- Lower half of a folding quadcopter's body; 100,000 a year.
- Datum, in mm: ground z 0, origin midway between the rotors, nose toward −y.
- Upper shell: meets it at z 37 (nose screw bosses at z 45); six 2 x 8 screws from below at (±41.8, ±60.4) and (±24, −79).
- Four arms: pivots at (±59.2, ±72.1), eye bore 6.2, eye from z 32 to 43.5. Open at 34° to x, they fold 137° to the waist. Each lifts up to 0.7 N at 55 mm. A 2 x 8 screw from above closes each pivot.
- Detent springs: a leaf 13 wide in each stub stands on the floor at z 28.5, round the pivot's seat and the screw tube. It presses up on the arm's eye with 4 N in its groove and 10 N out of it.
- Battery: 28.4 wide, 13.7 high, slides in from the tail until its front is at y −1.2.
- Flight board: underside z 40, holes at x ±18.2, y −41.2 and 11.2. A thumb presses its switch at (0, −37.2). Four 1.4 x 5 screws from above hold it. The battery's plug hangs from it, 8 wide, from y −5.2 to −1.2 and down to z 27.35; its two flanges, 11 wide and 1.3 apart, straddle a wall of this part at y −3.4 to −2.4.
- Camera: 4 mm trunnions at y −91, z 37. Its duct, 9 wide and 3 high, runs back to y −76 and rests on this part at z 35.5 while the camera is level.
- Nose lenses: one in each cheek, 12.3 long at its face, 14.1 at the flange behind and 2.3 thick, with a lamp tube 5.2 across on its back, stands on the seam and is cemented to this part.
- Wi-Fi board: on the floor, y −60 to −34, gives off 1 W.
- Underside at least 15 above ground.

Nearly everything in the craft stands on this part, so posts, rails and screw tubes should come out of one mould. It is injection moulded in ABS with 1 mm walls, and the belly lies at z 22.

Each pivot is a hollow 6 mm post on an 8 mm seat. It rises to z 44.6, above the arm's top at 43.5, so the pivot screw tightens on the post and the arm stays free. The ends of the stubs' side openings stop the arms, and the wall that an open arm bears on is doubled.

Rails with lead-ins guide the battery, and four hooks hold it down with 0.25 mm of play. Windows in the belly core the hooks from below, so the mould needs no slides there.

The board has four screw posts and a fifth prop at y −31.5. The prop takes the thumb's push and clears the Wi-Fi board by about 1 mm. Twelve slots behind that board let its heat out. A 1 mm lip locates the upper shell.

The part in CadQuery (millimetres):

```python
"""Lower shell."""

import math
import cadquery as cq

WALL = 1.0
SEAM = 37  # where the halves of body, stubs and arms meet
DRAFT, BODY_DRAFT, RIB_DRAFT, SHUT_OFF = 2, 1, 0.6, 3
LAP, LAP_PLAY = 1, 0.05  # at the body's seam the inner half of the lower wall rises into a rebate of the upper one
ROTOR_X, ROTOR_Y = 105, 103
ARM_ANGLE = 34
ARM_LENGTH = 55.2
PIVOT_X = ROTOR_X - ARM_LENGTH * math.cos(math.radians(ARM_ANGLE))
PIVOT_Y = ROTOR_Y - ARM_LENGTH * math.sin(math.radians(ARM_ANGLE))
CORNERS = {"front left": (-1, -1), "front right": (1, -1), "rear left": (-1, 1), "rear right": (1, 1)}
NOSE, CHEEK, SHOULDER, WAIST = (19.6, -106.8), (34.4, -86.5), (36, -37.5), (29.5, -28)
HIP, TAIL_ROOT, TAIL = (28, 38.5), (16.6, 46.8), (16.6, 62.5)
PLUNGER_D = 2.4
BELLY, BELLY_HALF, CHINE_ANGLE, CHIN_Y, CHIN_ANGLE = 22, 17.5, 28, -66, 13  # underside
FACE_Y = -101
RECESS_HALF, RECESS_Y = 16, -82  # camera recess
EYE_DEPTH = 1.3
NOSE_SCREW, NOSE_JOINT = (24, -79), 45
VENT_WIDTH, VENT_LENGTH, VENT_PITCH = 1.6, 11, 3.6  # belly vents
STUB_R, STUB_SPREAD, STUB_LENGTH = 11.2, 2.9, 52
STUB_BOTTOM = 27.5
STUB_CHAMFER = 1.7
MOUTH_TOP, MOUTH_BOTTOM, MOUTH_END = 43.9, 31.6, -26.8
LUG_AT, LUG_LENGTH, LUG_THICK, LUG_DROP = -15.5, 4, 1.6, 5
STOP_PAD = [(1.5, 9.65), (6, 8), (6, 11), (1.5, 11)]  # doubles the wall that the open arm bears on
POST_D = 6
POST_SEAT_D = 8
POST_TOP = 44.6
POST_CORE_D = 3.8
PILLAR_AT = -21
BODY_SCREW = (2, 8)
SMALL_SCREW = (1.4, 5)
PILOT, SCREW_PLAY, SCREW_FLOOR = 0.8, 0.3, 1.1
BODY_SINK_D = 4.3
SMALL_BOSS_D = 3.3
ARM_BOTTOM = 32
ARM_ROOT = (4.5, 10.3)
CAP_TOP = 79
CAMERA_Y = -91
TRUNNION_D = 4
DUCT_WIDTH = 9
DUCT_HEIGHT = 3
PACK_HALF, PACK_HEIGHT, PACK_FRONT, PACK_PLAY = 14.2, 13.7, -1.2, 0.25
PACK_Z = BELLY + WALL + PACK_HEIGHT / 2
POWER_BLOCK = (8, 6, 5)
PLUG_DEPTH, PLUG_PLAY = 4, 0.15
HOOKS_Y, HOOK_LENGTH, HOOK_REACH, HOOK_THICK, HOOK_RAMP = (2, 48), 8, 2, 1.2, 1.4
RAIL_X, RAIL_HEIGHT, RAIL_LEAD = 14.25, 3, (0.7, 3)  # lead-in: across, along
BOARD_Y = -15
BOARD_Z = 40
BOARD_HOLES = [(sx * 18.2, BOARD_Y + sy * 26.2) for sx in (-1, 1) for sy in (-1, 1)]
BOARD_PROP_Y = -31.5  # a post under the board takes the thumb's force on the switch


def tan(degrees):
    return math.tan(math.radians(degrees))


def polar(r, degrees):
    return r * math.cos(math.radians(degrees)), r * math.sin(math.radians(degrees))


def both_sides(half):
    """An outline that is symmetric about the y axis, from its +x half."""
    return [*half, *((-x, y) for x, y in reversed(half))]


def oblong(x0, x1, y0, y1):
    return [(x0, y0), (x1, y0), (x1, y1), (x0, y1)]


def inset(outline, by):
    """An anticlockwise outline moved inward, its corners kept sharp."""
    moved = []
    for a, b, c in zip([outline[-1], *outline], outline, [*outline[1:], outline[0]]):
        m, n = (cq.Vector(p[1] - q[1], q[0] - p[0], 0).normalized() for p, q in ((a, b), (b, c)))
        corner = cq.Vector(b[0], b[1], 0) + (m + n) * (by / (1 + m.dot(n)))
        moved.append((corner.x, corner.y))
    return moved


def group(shapes):
    """Several shapes on one stack."""
    return cq.Workplane("XY").newObject([solid for shape in shapes for solid in shape.vals()])


def facet(*corners):
    return cq.Face.makeFromWires(cq.Wire.makePolygon(corners, close=True))


def walled(rims):
    """A solid with plane walls between rims of equally many corners."""
    walls = [facet(a[k - 1], a[k], b[k], b[k - 1]) for a, b in zip(rims, rims[1:]) for k in range(len(a))]
    shell = cq.Shell.makeShell([facet(*rims[0]), *walls, facet(*rims[-1])])
    return cq.Workplane(obj=cq.Solid.makeSolid(shell))


def prism(outline, *levels):
    """An outline lofted through levels (z, inset), with plane walls."""
    return walled([[(x, y, z) for x, y in inset(outline, by)] for z, by in levels])


def drafted(outline, z0, z1, draft=DRAFT, by=0):
    """An outline extruded from z0 to z1; it narrows on the way, or widens if draft is negative."""
    return prism(outline, (z0, by), (z1, by + abs(z1 - z0) * tan(draft)))


def turned(rows, x=0, y=0, angle=360):
    """A solid of revolution through rows (r, z) about an upright axis."""
    profile = [(0, rows[0][1]), *rows, (0, rows[-1][1])]
    return cq.Workplane("XZ").polyline(profile).close().revolve(angle, (0, 0, 0), (0, 1, 0)).translate((x, y, 0))


def post(d, z0, z1, x=0, y=0, draft=RIB_DRAFT):
    """A round boss or core pin, d across at its tip z1, that widens toward its root z0."""
    return turned([(d / 2 + abs(z1 - z0) * tan(draft), z0), (d / 2, z1)], x, y)


def rib(x0, x1, y0, y1, z0, z1, draft=RIB_DRAFT):
    """A rib or steel blade with this plan at its tip z1, that widens toward its root z0."""
    return drafted(oblong(x0, x1, y0, y1), z1, z0, -draft)


def across_x(profile, half=60):
    """A (y, z) profile extruded to both sides."""
    return cq.Workplane("YZ").polyline(profile).close().extrude(half, both=True)


def plan_block(x0, x1, y0, y1):
    return cq.Workplane("XY", origin=(x0, y0, -CAP_TOP)).box(x1 - x0, y1 - y0, 2 * CAP_TOP, centered=False)


def shell_levels(face, chamfer_size, by):
    """Levels of a half shell from the seam to its flat face, with a chamfered edge; by: depth under the skin."""
    way = math.copysign(1, face - SEAM)
    knee = abs(face - SEAM) - chamfer_size - 0.41 * by
    lean = by + knee * tan(DRAFT)
    return (SEAM, by), (SEAM + way * knee, lean), (face - way * by, lean + chamfer_size - 0.59 * by)


CHEEK_ANGLE = math.degrees(math.atan2(CHEEK[1] - NOSE[1], CHEEK[0] - NOSE[0]))
JAW = (NOSE[0] + (FACE_Y - NOSE[1]) / tan(CHEEK_ANGLE), FACE_Y)
PLAN_RECESSED = both_sides([(RECESS_HALF, RECESS_Y), (RECESS_HALF, FACE_Y), JAW, CHEEK, SHOULDER, WAIST, HIP, TAIL_ROOT, TAIL])
PILLAR = tuple(p + d for p, d in zip((PIVOT_X, PIVOT_Y), polar(PILLAR_AT, ARM_ANGLE)))
PIVOTS = [(sx * PIVOT_X, sy * PIVOT_Y) for sx, sy in CORNERS.values()]
STUB_SCREWS = [(sx * PILLAR[0], sy * PILLAR[1], SEAM) for sx, sy in CORNERS.values()]
BODY_SCREWS = [*STUB_SCREWS, *((sx * NOSE_SCREW[0], NOSE_SCREW[1], NOSE_JOINT) for sx in (-1, 1))]


def at_stub(shape, sx, sy):
    """A feature of the stub that folds toward its -y, placed at one corner."""
    x, y = polar(1, ARM_ANGLE)
    if sx != sy:
        shape = shape.mirror("XZ")
    angle = math.degrees(math.atan2(sy * y, sx * x))
    return shape.rotate((0, 0, 0), (0, 0, 1), angle).translate((sx * PIVOT_X, sy * PIVOT_Y, 0))


def at_stubs(shape):
    return group([at_stub(shape, sx, sy) for sx, sy in CORNERS.values()])


def at_cheek(shape, sx):
    """A feature placed at the middle of a cheek at floor level: x along it, -y outward."""
    middle = (sx * (JAW[0] + CHEEK[0]) / 2, (JAW[1] + CHEEK[1]) / 2, 0)
    return shape.rotate((0, 0, 0), (0, 0, 1), sx * CHEEK_ANGLE).translate(middle)


def over_keel(by=0):
    """All that lies over the flat belly, its chines and the rising chin."""
    floor, half, knee = BELLY + by, BELLY_HALF - by / 4, CHIN_Y + by / 9
    section = both_sides([(half, floor), (45, floor + (45 - half) * tan(CHINE_ANGLE)), (45, 50)])
    hull = cq.Workplane("XZ", origin=(0, -115, 0)).polyline(section).close().extrude(-190)
    return hull.cut(across_x([(knee + 10, floor - 10 * tan(CHIN_ANGLE)), (knee - 60, floor + 60 * tan(CHIN_ANGLE)), (knee - 60, 10), (knee + 10, 10)]))


def stub_form(*levels):
    """The round-ended, tapering stub through levels (z, inset)."""
    rims = []
    for z, by in levels:
        x, y = polar(STUB_R - by, 90 - STUB_SPREAD)
        root = y + (x + STUB_LENGTH - by) * tan(STUB_SPREAD)
        rims.append([(0, 0, z), (x, y, z), (by - STUB_LENGTH, root, z), (by - STUB_LENGTH, -root, z), (x, -y, z)])
    end = turned([(STUB_R - by, z) for z, by in levels], angle=180 - 2 * STUB_SPREAD)
    return end.rotate((0, 0, 0), (0, 0, 1), STUB_SPREAD - 90).union(walled(rims))


def stub_mouths(z, play):
    """The side openings in which the arms swing; their two ends are the stops."""
    return at_stubs(drafted([(ARM_ROOT[0], 16), (ARM_ROOT[0], 0), (MOUTH_END, 0), (MOUTH_END, -18), (16, -18), (16, 16)], SEAM, z, SHUT_OFF, -play))


def over_seam(by, height):
    """The outline of body and stubs at the seam, by under the skin, raised by height."""
    levels = (SEAM, by), (SEAM + height, by)
    return prism(PLAN_RECESSED, *levels).union(at_stubs(stub_form(*levels)))


def body_lap():
    """The lip on the lower wall, along flanks, stubs and tail; the lenses and the camera take up the nose."""
    stretch = plan_block(-ROTOR_X, ROTOR_X, RECESS_Y + 2 * WALL, ROTOR_Y).cut(plan_block(-NOSE[0], NOSE[0], NOSE[1], CHIN_Y))
    return over_seam(WALL / 2 + LAP_PLAY, LAP).cut(over_seam(WALL, LAP)).intersect(stretch)


def saddles():
    return [cq.Workplane("YZ", origin=(sx * (RECESS_HALF - 1.5), CAMERA_Y, SEAM)).circle(TRUNNION_D / 2 + 0.1).extrude(sx * 4) for sx in (-1, 1)]


def duct_window(z):
    return drafted(oblong(-DUCT_WIDTH / 2 - 0.8, DUCT_WIDTH / 2 + 0.8, RECESS_Y - 2, RECESS_Y + 3), SEAM, z)


def lower_rooms(by):
    """The hollows of the lower shell, by under its skin."""
    body = drafted(PLAN_RECESSED, SEAM, BELLY - 2, BODY_DRAFT, by).intersect(over_keel(by))
    return group([body, at_stubs(stub_form(*shell_levels(STUB_BOTTOM, STUB_CHAMFER, by)))])


def lower_openings():
    """Notches that fall from the seam: stub mouths, the battery's opening, saddles, and the ledge on which the camera's duct rests."""
    half = PACK_HALF + PACK_PLAY
    battery = rib(-half, half, TAIL[1] - 3, TAIL[1] + 3, SEAM + LAP, BELLY + WALL, SHUT_OFF)
    return group([stub_mouths(MOUTH_BOTTOM, 0.05), battery, duct_window(SEAM - DUCT_HEIGHT / 2), *saddles()])


def under_hook(y, lift=0):
    """All that lies under a battery hook; its rear half rises as a lead-in."""
    top, end = BELLY + WALL + PACK_HEIGHT + PACK_PLAY + lift, y + HOOK_LENGTH / 2
    return across_x([(y - HOOK_LENGTH, BELLY - 2), (y + HOOK_LENGTH, BELLY - 2), (y + HOOK_LENGTH, top + HOOK_RAMP), (end, top + HOOK_RAMP), (y, top), (y - HOOK_LENGTH, top)])


def bay_rail(y0, y1, thick):
    """A side guide for the pack, with a lead-in at its rear end."""
    outline = [(RAIL_X, y0), (RAIL_X + thick, y0), (RAIL_X + thick, y1), (RAIL_X + RAIL_LEAD[0], y1), (RAIL_X, y1 - RAIL_LEAD[1])]
    return drafted(outline, BELLY + WALL + RAIL_HEIGHT, BELLY + WALL / 2, -RIB_DRAFT)


def lower_sinks():
    """What is cored from below: screw sinks, the hollow pivot posts and the windows under the battery hooks."""
    half, top = PACK_HALF + PACK_PLAY, BELLY + WALL + PACK_HEIGHT + PACK_PLAY + HOOK_RAMP + 0.1
    hooks = [rib(half - HOOK_REACH - 0.3, half - 0.3, y - HOOK_LENGTH / 2 - 0.3, y + HOOK_LENGTH / 2 + 0.3, BELLY - 1, top, SHUT_OFF).intersect(under_hook(y)) for y in HOOKS_Y]
    hollow = [(POST_SEAT_D / 2 - WALL + 0.1, STUB_BOTTOM - 1), (POST_SEAT_D / 2 - WALL, ARM_BOTTOM - WALL - 0.6), (POST_CORE_D / 2, ARM_BOTTOM - 0.6), (POST_CORE_D / 2 - 0.1, SEAM + 1)]
    return group([*(post(BODY_SINK_D, BELLY - 1, z - SCREW_FLOOR, x, y) for x, y, z in BODY_SCREWS), *(turned(hollow, x, y) for x, y in PIVOTS),
                  *hooks, *(hook.mirror("YZ") for hook in hooks)])


floor, half = BELLY + WALL, PACK_HALF + PACK_PLAY
shell = drafted(PLAN_RECESSED, SEAM, BELLY - 2, BODY_DRAFT).intersect(over_keel())
shell = shell.union(at_stubs(stub_form(*shell_levels(STUB_BOTTOM, STUB_CHAMFER, 0))))
# a small lug under the open side of each stub
lug_y = -STUB_R + LUG_AT * tan(STUB_SPREAD) + STUB_CHAMFER + 0.6
shell = shell.union(at_stubs(rib(LUG_AT - LUG_LENGTH / 2, LUG_AT + LUG_LENGTH / 2, lug_y, lug_y + LUG_THICK, STUB_BOTTOM + 0.3, STUB_BOTTOM - LUG_DROP, DRAFT)))
shell = shell.cut(lower_rooms(WALL))
stop_pad = drafted(STOP_PAD, SEAM, STUB_BOTTOM, -RIB_DRAFT).intersect(stub_form(*shell_levels(STUB_BOTTOM, STUB_CHAMFER, WALL / 2)))
shell = shell.union(at_stubs(stop_pad))
shell = shell.union(body_lap().cut(stub_mouths(MOUTH_TOP, 0.25)))
shell = shell.cut(lower_openings())

# pivot posts, each on a seat that carries the arm's eye
lean = (POST_TOP - ARM_BOTTOM) * tan(0.5)
for x, y in PIVOTS:
    shell = shell.union(turned([(POST_SEAT_D / 2 + 0.15, STUB_BOTTOM + WALL / 2), (POST_SEAT_D / 2, ARM_BOTTOM), (POST_D / 2, ARM_BOTTOM),
                                (POST_D / 2 - lean, POST_TOP - 0.4), (POST_D / 2 - lean - 0.4, POST_TOP)], x, y))
    shell = shell.cut(post(PILOT * BODY_SCREW[0] - 0.15, POST_TOP + 1, SEAM, x, y, 0.5))

# screw tubes and the flight board's posts
for x, y, z in BODY_SCREWS:
    in_stub = (x, y, z) in STUB_SCREWS
    tube = post(BODY_SINK_D + 2 * WALL, STUB_BOTTOM + WALL / 2 if in_stub else BELLY, z, x, y)
    shell = shell.union(tube if in_stub else tube.intersect(over_keel(WALL / 2)))
    shell = shell.cut(post(BODY_SCREW[0] + SCREW_PLAY, z - 2, z + 1, x, y, 0))
for x, y in BOARD_HOLES:
    shell = shell.union(post(SMALL_BOSS_D - 0.3, BELLY, BOARD_Z, x, y).intersect(over_keel(WALL / 2)))
    shell = shell.cut(post(PILOT * SMALL_SCREW[0] - 0.1, BOARD_Z + 1, BOARD_Z - 6, x, y, 0.5))
shell = shell.union(post(PLUNGER_D, BELLY + WALL / 2, BOARD_Z, 0, BOARD_PROP_Y))

# battery bay: rails from the mouth on, four hooks, a bulkhead that steadies the plug, and beside it two ribs that stop the pack
hook_top = floor + PACK_HEIGHT + PACK_PLAY + HOOK_RAMP + HOOK_THICK
bay = [bay_rail(HOOKS_Y[0], HOOKS_Y[1] - HOOK_LENGTH / 2 - 1, 1.2 * WALL), bay_rail(HOOKS_Y[1], TAIL[1] - WALL, 1.6 * WALL),
       *(rib(half - HOOK_REACH, half + WALL + 0.6, y - HOOK_LENGTH / 2, y + HOOK_LENGTH / 2, floor - 0.5, hook_top + 0.1).intersect(under_hook(y, HOOK_THICK)) for y in HOOKS_Y),
       rib(7.5, 7.5 + WALL, PACK_FRONT - 6, PACK_FRONT - 0.1, floor - 0.5, PACK_Z + 2.4)]
shell = shell.union(group([*bay, *(piece.mirror("YZ") for piece in bay)]))
bulkhead, slot = PACK_FRONT - WALL - 0.2, POWER_BLOCK[0] / 2 + PLUG_PLAY
shell = shell.union(rib(-8, 8, bulkhead - WALL, bulkhead, floor - 0.5, PACK_Z + POWER_BLOCK[2] / 2))
shell = shell.cut(rib(-slot, slot, PACK_FRONT - PLUG_DEPTH, PACK_FRONT, SEAM, PACK_Z - POWER_BLOCK[2] / 2 - 0.4, DRAFT))
shell = shell.cut(lower_sinks())

# vents behind the Wi-Fi board
vents = (
    cq.Workplane("XY", origin=(0, -20, BELLY - 1))
    .rarray(VENT_LENGTH + 4, VENT_PITCH, 2, 6)
    .slot2D(VENT_LENGTH, VENT_WIDTH)
    .extrude(WALL + 1.5)
)
shell = shell.cut(vents)

# ribs to which the nose lenses are cemented
for sx in (-1, 1):
    for x in (-4.4, 4.4):
        backing = at_cheek(rib(x - 0.45, x + 0.45, WALL / 2 + 0.3, 4.5, BELLY, SEAM + 5), sx).intersect(over_keel(WALL / 2))
        shell = shell.union(backing.cut(at_cheek(rib(x - 2, x + 2, -2, EYE_DEPTH + WALL, SEAM + 6, SEAM), sx)))

result = shell
```
